- Tunnel-side main plate of a track frame on a vineyard robot. It carries the drive and ties the frame to its pivot.
- Datum: the ground under the pivot; x rearward, z up, in mm.
- Gearbox: spigot 150 at (740, 260), with twelve M12 threads on a 200 circle, 30° apart, the first 15° above the x axis. Eight hold the gearbox and four the motor.
- Pivot tube: 70 outside, at (0, 330).
- Bogie pins: 25, at (-307.5, 190) and (142.5, 190), each with an M6 keeper screw 65 ahead of it.
- Roller axles end beside the plate at z 123, x -420, -195, 30, 255 and 480. Their M12 bolts must be reachable.
- Pads for rubber buffers, 160 long, rest at z 539, centred on x ±340.
- M10 bolts for slide rails: five at z 340, x -683 to -311; four at z 244.5, x -553 to -295.
- Four M8 bumper bolts: x -725 and -637, z 214 and 268.
- Drive torque: 2,365 N m at peak. The robot is lashed and towed by this plate.
- Belt: pulls the sprocket forward with up to 34.4 kN, 142 to the side of the plate's middle. Two 8 mm ribs, 96 wide, are welded to the plate's belt side, above and below the gearbox, and run forward to a cross web of the frame.
- Stay 90 above ground. Mud and stones. 80 a year.

One flat plate can locate the gearbox, the pivot and both bogies in a single cut, so I laser it from 8 mm S355 and tap the small threads afterwards.

Peak torque puts 2,365 / (8 × 0.1) = 3.0 kN on each gearbox bolt. Even if the bolts bear on the plate, that is 3,000 / (12 × 8) = 31 MPa.

The belt's pull is the harder load. It bends the plate sideways with 34.4 × 0.142 = 4.88 kN m. Ahead of the gearbox the plate is 295 high, and alone it would see 4,880,000 / (295 × 8² / 6) = 1,550 MPa, far past the 355 at which it yields. With the two ribs the section modulus is 46,600 mm³ and the stress 105 MPa, so the plate must not carry the drive until both ribs are welded on.

Two horns rise to z 539 under the buffer pads. They are 160 wide at the top and spread to 220 at the foot.

The lower edge lifts to between 165 and 178 over the four bogie axles, so their bolts are open to a spanner. The fifth axle lies behind the plate, and a 30 mm hole lets a socket through to it. The lowest edge is 100 above ground.

A 32 mm shackle hole near each end serves lashing and towing. Bogie pins get 25.2 mm holes, and the pivot tube gets 70.4 mm for welding.

The model, in CadQuery:

```python
"""Inner cheek."""

from math import cos, radians, sin
import cadquery as cq

AXLE_Z = 260
SPROCKET_X = 740
BELT_IN = 207
ROLLER_D = 140
ROLLER_STEP = 225
FIRST_ROLLER_X = -420
ROLLER_Z = AXLE_Z - BELT_IN + ROLLER_D / 2
ROLLER_XS = [FIRST_ROLLER_X + k * ROLLER_STEP for k in range(5)]
SOCKET_WAY_D = 30
BOGIE_XS, BOGIE_Z = [ROLLER_XS[k] + ROLLER_STEP / 2 for k in (0, 2)], 190
BOGIE_PIN_D = 25
CHEEK_T = 8
FRAME_TOP = 395
OUTER_CHEEK = [(-755, FRAME_TOP), (-190, FRAME_TOP), (-140, 365), (-80, 235), (-40, 222), (110, 222), (215, FRAME_TOP), (520, FRAME_TOP), (530, 100), (445, 100),
               (400, 165), (190, 165), (175, 150), (110, 150), (90, 165), (-220, 175), (-245, 135), (-315, 113), (-380, 168), (-470, 178), (-530, 178), (-565, 110), (-730, 110), (-775, 190)]
TOW_HOLES, TOW_D = [(-700, 148), (880, 145)], 32  # for shackles, to lash and to tow
TOP_RAIL_XS, TOP_RAIL_Z = [-683 + 93 * k for k in range(5)], 340
LOW_RAIL_XS, LOW_RAIL_Z = [-553 + 86 * k for k in range(4)], 244.5
PIVOT_Z = 330
PIVOT_TUBE_D = 70
BUFFER_X = 340
BUFFER_H = 50
BUFFER_SQUEEZE = 1
PAD, PAD_T, SEAT_T = (160, 76), 12, 15  # under and over each pair of buffers
DRIVE_PCD = 200
DRIVE_SPIGOT = 150
BUMPER_BOLTS = [(x, z) for x in (-725, -637) for z in (214, 268)]
BOTTOM_Z = 615
PAD_Z = BOTTOM_Z - SEAT_T - BUFFER_H + BUFFER_SQUEEZE
FLAG_L = 65
CLEAR = {3: 3.4, 4: 4.5, 5: 5.5, 6: 6.6, 8: 9, 10: 11, 12: 13.5, 16: 17.5, 20: 22}  # clearance holes; a hole at a thread's own size is tapped


def toward(point, length, angle):
    return (point[0] + length * cos(radians(angle)), point[1] + length * sin(radians(angle)))


def ring_of(count, d, centre=(0, 0), start=0):
    return [toward(centre, d / 2, start + 360 * k / count) for k in range(count)]


BOGIE_FLAG = 180

pad, half = PAD_Z - PAD_T, PAD[0] / 2
horns = [p for x in (-BUFFER_X, BUFFER_X) for p in ((x - half - 30, FRAME_TOP), (x - half, pad), (x + half, pad), (x + half + 30, FRAME_TOP))]
outline = [OUTER_CHEEK[0], *horns, (830, FRAME_TOP), (885, 340), (885, 200), (918, 167), (918, 123), (900, 105), *OUTER_CHEEK[9:]]

profile = (
    cq.Sketch()
    .polygon([*outline, outline[0]])
    .vertices()
    .fillet(8)
    .reset()
    .push([(x, TOP_RAIL_Z) for x in TOP_RAIL_XS] + [(x, LOW_RAIL_Z) for x in LOW_RAIL_XS])
    .circle(CLEAR[10] / 2, mode="s")
    .push([(x, BOGIE_Z) for x in BOGIE_XS])
    .circle((BOGIE_PIN_D + 0.2) / 2, mode="s")
    .push([(ROLLER_XS[4], ROLLER_Z)])
    .circle(SOCKET_WAY_D / 2, mode="s")
    .push(BUMPER_BOLTS)
    .circle(8 / 2, mode="s")
    .push(TOW_HOLES)
    .circle(TOW_D / 2, mode="s")
    .push([toward((x, BOGIE_Z), FLAG_L, BOGIE_FLAG) for x in BOGIE_XS])
    .circle(6 / 2, mode="s")
    .push([(0, PIVOT_Z)])
    .circle((PIVOT_TUBE_D + 0.4) / 2, mode="s")
    .push([(SPROCKET_X, AXLE_Z)])
    .circle((DRIVE_SPIGOT + 0.4) / 2, mode="s")
    .push(ring_of(12, DRIVE_PCD, (SPROCKET_X, AXLE_Z), start=15))
    .circle(CLEAR[12] / 2, mode="s")
    .reset()
)

result = cq.Workplane("XZ", origin=(0, CHEEK_T / 2, 0)).placeSketch(profile).extrude(CHEEK_T)
```
